- Joins a hexacopter's arm tube to its hinge, and lets the arm fold from 3° above level to straight down.
- Datum: pivot axis, X outboard, Z up, arm out, mm.
- Fork: 32 between cheeks, 5 mm pin, flat stop at x = −5.5 for both ends of the fold, with a 16 mm lead hole centred at z = 13. A bridge crosses above at z = 26.
- Pivot bushes: 7 outside, flanges 1 thick.
- Arm tube: 25.4 × 0.7 aluminium, its axis 11.5 above the pivot and rising 3°. It starts 15 along that axis and has a 3.1 hole underneath at 21.
- Latch: a sprung 4 mm pin with a tapered end comes down at x = 6 to z = 20, into a hardened bush, 7 outside and 5 long. It must wedge the arm on its stop, and engage by itself.
- Three 2.4 mm leads and their 10 mm plug pass into the tube, through two nylon bushes glued into this part: 12 outside, 11 inside, 4 long.
- Thrust: 27 N upward, 348 out along the tube. 360 a year.

The stop face has to agree with pivot, tube and latch, so I mill the knuckle from 6061-T6. It is 30 mm wide, which leaves 1 mm for each bush flange.

With the arm out, a rear face 14 to 18 mm above the pivot meets the fork: 9.4 N m / 16 mm = 590 N. Folded, the underside meets the same flat. Between those ends the heel turns at 5.2 mm radius, 0.3 mm clear, so it can't bind.

A ramp at the top rear lifts the latch pin onto a land at z = 23.4, and the pin then drops into its bush. The bush's hole is 0.1 mm outboard of the pin, so the taper pushes the knuckle onto its stop.

Two rings hold the tube, with the metal between them cut away to four corner bars. The outer ring is slit and pinched by an M2.5 screw, lightly, because the tube is thin. A short M3 from below keys the tube without blocking it, and a 12 mm hole through the heel takes the two nylon bushes, which pass the plug and keep the leads off the milled edges.

The model, in OpenSCAD:

```openscad
// Knuckle.

$fn = 96;

M25 = 2.5;
M25_CLEAR = 2.7;
M3 = 3;
LEAD_IN = 0.4;
SMALL_CORNER = 2.5;
PIVOT_BUSH = 7;
DIHEDRAL = 3;  // the tube rises outward, above the pivot
AXIS_UP = 11.5;
KNUCKLE_W = 30;
KNUCKLE_L = 48;
KNUCKLE_LOW = 17;  // LOW, TOP: from the tube's axis
KNUCKLE_TOP = 18.5;
KNUCKLE_BORE = 25.5;
STOP = KNUCKLE_LOW - AXIS_UP;  // from the pivot to both stop faces
HEEL_PLAY = 0.3;  // the heel turns clear of the fork
STOP_START = [5, 14];  // its stop faces start so far outside and above the pivot
LAND_Z = 23.4;  // the latch rides up the ramp onto the land
LAND_END = 14;
RAMP = [1, 18];
CAGE_X = 33;
CAGE_L = 14;
CAGE_SIDE = 26;
CAGE_TOP = 20;
HEEL_WINDOW = [4.5, 11, 14, 11];  // x, z, length, height
TUBE_START = 15;
ARM_BOLT_X = 21;
PINCH_X = 44;
PINCH_Z = 15.7;
SLIT = 2;
WIRE_HOLE = 12;
LATCH_TAPER = 1 / 5;  // of the pin's end and its bush, on the diameter
LATCH_RESERVE = 1;  // the spring can push it so much further, as the faces wear
LATCH_X = 6;
LATCH_BUSH = 7;
LATCH_OFFSET = LATCH_RESERVE * LATCH_TAPER / 2;  // the bush lies so far outboard of the pin, which thus wedges the knuckle on its stop
eps = 0.01;

function polar(radius, angle, across = 0) =
    [radius * cos(angle) - across * sin(angle), radius * sin(angle) + across * cos(angle)];

// A point given along and above the tube's axis, in the hinge's side view.
function on_arm(x, z) = polar(x, DIHEDRAL, z + AXIS_UP);

function arc(centre, radius, start, end, steps = 24) =
    [for (i = [0 : steps]) centre + polar(radius, start + (end - start) * i / steps)];

module on_tube(x = 0, z = 0) {
    rotate([0, -DIHEDRAL, 0]) translate([x, 0, AXIS_UP + z]) children();
}

module rounded_rectangle(length, width, radius) {
    offset(r = radius) square([length - 2 * radius, width - 2 * radius], center = true);
}

top = KNUCKLE_TOP;
bore = KNUCKLE_BORE / 2;

module side() {
    shoulder = on_arm(LAND_END + 8, top);
    slope = atan2(shoulder[1] - LAND_Z, shoulder[0] - LAND_END);
    corner = 2 * SMALL_CORNER;  // between the land and the shoulder

    difference() {
        polygon(concat(
            [on_arm(STOP_START[0], -KNUCKLE_LOW), on_arm(KNUCKLE_L, -KNUCKLE_LOW), on_arm(KNUCKLE_L, top), shoulder],
            arc([LAND_END - corner * tan(slope / 2), LAND_Z + corner], corner, 270 + slope, 270),
            [[RAMP[0], LAND_Z], [-STOP, RAMP[1]], [-STOP, STOP_START[1]]],
            arc([0, 0], STOP - HEEL_PLAY, 180, 270 + DIHEDRAL)
        ));
        translate([HEEL_WINDOW[0], HEEL_WINDOW[1]])
            rounded_rectangle(HEEL_WINDOW[2], HEEL_WINDOW[3], SMALL_CORNER);
        translate(on_arm(CAGE_X, 0)) rotate(DIHEDRAL)
            rounded_rectangle(CAGE_L, CAGE_SIDE, SMALL_CORNER);
        circle(d = PIVOT_BUSH);
        translate(on_arm(PINCH_X, PINCH_Z)) circle(d = M25);
    }
}

module knuckle() {
    difference() {
        rotate([90, 0, 0]) linear_extrude(KNUCKLE_W, center = true) side();

        // wire hole, tube's bore and its lead-in
        on_tube(-2 * STOP) rotate([0, 90, 0])
            cylinder(h = KNUCKLE_L + 2 * STOP, d = WIRE_HOLE);
        on_tube(TUBE_START) rotate([0, 90, 0])
            cylinder(h = KNUCKLE_L - TUBE_START + eps, r = bore);
        on_tube(KNUCKLE_L - LEAD_IN) rotate([0, 90, 0])
            cylinder(h = LEAD_IN + eps, r1 = bore, r2 = bore + LEAD_IN + eps);

        // cage, open above and below
        on_tube(CAGE_X) linear_extrude(2 * (top + eps), center = true)
            rounded_rectangle(CAGE_L, CAGE_TOP, SMALL_CORNER);

        // pinch slit and the clear half of its screw hole
        on_tube(PINCH_X) translate([-CAGE_L / 2, -SLIT / 2, 0])
            cube([CAGE_L, SLIT, top + eps]);
        on_tube(PINCH_X, PINCH_Z) rotate([-90, 0, 0])
            cylinder(h = KNUCKLE_W, d = M25_CLEAR);

        // a short screw keys the tube, and leaves its bore to the leads
        on_tube(ARM_BOLT_X, -KNUCKLE_LOW - eps)
            cylinder(h = KNUCKLE_LOW + eps, d = M3);

        // latch bush
        translate([LATCH_X + LATCH_OFFSET, 0, HEEL_WINDOW[1]])
            cylinder(h = LAND_Z - HEEL_WINDOW[1] + eps, d = LATCH_BUSH);
    }
}

knuckle();
```
